A hoist's chassis hangs from each of its two bogies by one upright pin. The pin lets the bogie be lined up with the rail at assembly, and then locks it.

Heights are from the top of a flanged bronze bush, bore 12, in the chassis beam. The beam's underside lies at −23. A washer 2 mm thick and an M10 lock nut 11.4 high go under it.

Above, the bogie's two cheek plates stand 8 mm apart and begin at +3. Two M5 screws cross them at +11, 6.5 mm to each side of the axis. One gear turns from +29.7 upward, another 15 mm to one side.

A caught fall pulls with 5 kN on the pin nearer the strap. Make both the same: 120 a year, indoors.

Everything that hangs on this bogie goes through one pin, so it is turned from 42CrMo4 in one piece.

Its thinnest section is the 8 mm relief above the thread: 5,000 N / 50 mm² = 100 MPa, a small part of what the steel bears.

The 11.97 mm shank turns in the bush, and a 26 mm collar, 3 mm thick, sits on the bush's flange. The shank ends at −22.5, half a millimetre inside the beam. The nut therefore pulls on the beam and not on the pin's own shoulder, and clamps the bogie once it is straight. The pin ends at −39.5, which fills the lock nut.

Above the collar, both sides are milled away to leave a tongue 8 mm thick and 17 high that fits between the cheeks. Two 5.1 mm holes take their screws. It ends at +20, under the first gear; its edge, 13 mm from the axis, stays 2 mm clear of the second, which reaches lower. The finish is blackened.

The part in OpenSCAD (millimetres):

```openscad
/* Kingpin. The bogie is lined up with the straight rail on it, and then clamped by its nut.
z = 0 is the height of the bogie's axles; the top of the bush, from which the brief measures, lies at z = -106. */

$fn = 96;
eps = 0.01;

BEAM_H = 22;
BEAM_Z = 132;
RAIL_Z = 224;
RAIL_FLANGE = 6;
WHEEL_D = 40;
AXLE_Z = RAIL_Z + RAIL_FLANGE + WHEEL_D / 2;
CHEEK_GAP = 8;
CHEEK_LOW = -103;
TONGUE_SCREWS = [[-6.5, -95], [6.5, -95]];
TONGUE_D = 26;
TONGUE_H = 17;
KINGPIN_D = 12;

KINGPIN_SEAT = BEAM_Z + BEAM_H / 2 + 1 - AXLE_Z;  // on the bush's flange
KINGPIN_SHOULDER = KINGPIN_SEAT - BEAM_H - 0.5;
KINGPIN_END = KINGPIN_SHOULDER - 17;
KINGPIN_TOP = CHEEK_LOW + TONGUE_H;
FIT_D = KINGPIN_D - 0.03;
CHAMFER = 0.5;
END_CHAMFER = 1.1;

// Corners (diameter, z)
KINGPIN_PROFILE = [
    [0, KINGPIN_END],
    [10 - 2 * END_CHAMFER, KINGPIN_END],
    [10, KINGPIN_END + END_CHAMFER],
    [10, KINGPIN_SHOULDER - 2.5],
    [8, KINGPIN_SHOULDER - 2.5],
    [8, KINGPIN_SHOULDER],
    [FIT_D - 2 * CHAMFER, KINGPIN_SHOULDER],
    [FIT_D, KINGPIN_SHOULDER + CHAMFER],
    [FIT_D, KINGPIN_SEAT],
    [TONGUE_D - 2 * CHAMFER, KINGPIN_SEAT],
    [TONGUE_D, KINGPIN_SEAT + CHAMFER],
    [TONGUE_D, KINGPIN_TOP - CHAMFER],
    [TONGUE_D - 2 * CHAMFER, KINGPIN_TOP],
    [0, KINGPIN_TOP]
];

// A solid of revolution about z through the corners (diameter, z).
module turned(profile) {
    rotate_extrude()
        polygon([for (p = profile) [p[0] / 2, p[1]]]);
}

difference() {
    turned(KINGPIN_PROFILE);

    // Flats of the tongue
    for (side = [-1, 1])
        translate([-TONGUE_D, side * (CHEEK_GAP + TONGUE_D) / 2 - TONGUE_D / 2, CHEEK_LOW])
            cube([2 * TONGUE_D, TONGUE_D, TONGUE_H + eps]);

    // Screw holes through the tongue
    for (p = TONGUE_SCREWS)
        translate([p[0], 0, p[1]])
            rotate([90, 0, 0])
                cylinder(d = 5.1, h = CHEEK_GAP + 2, center = true);
}
```
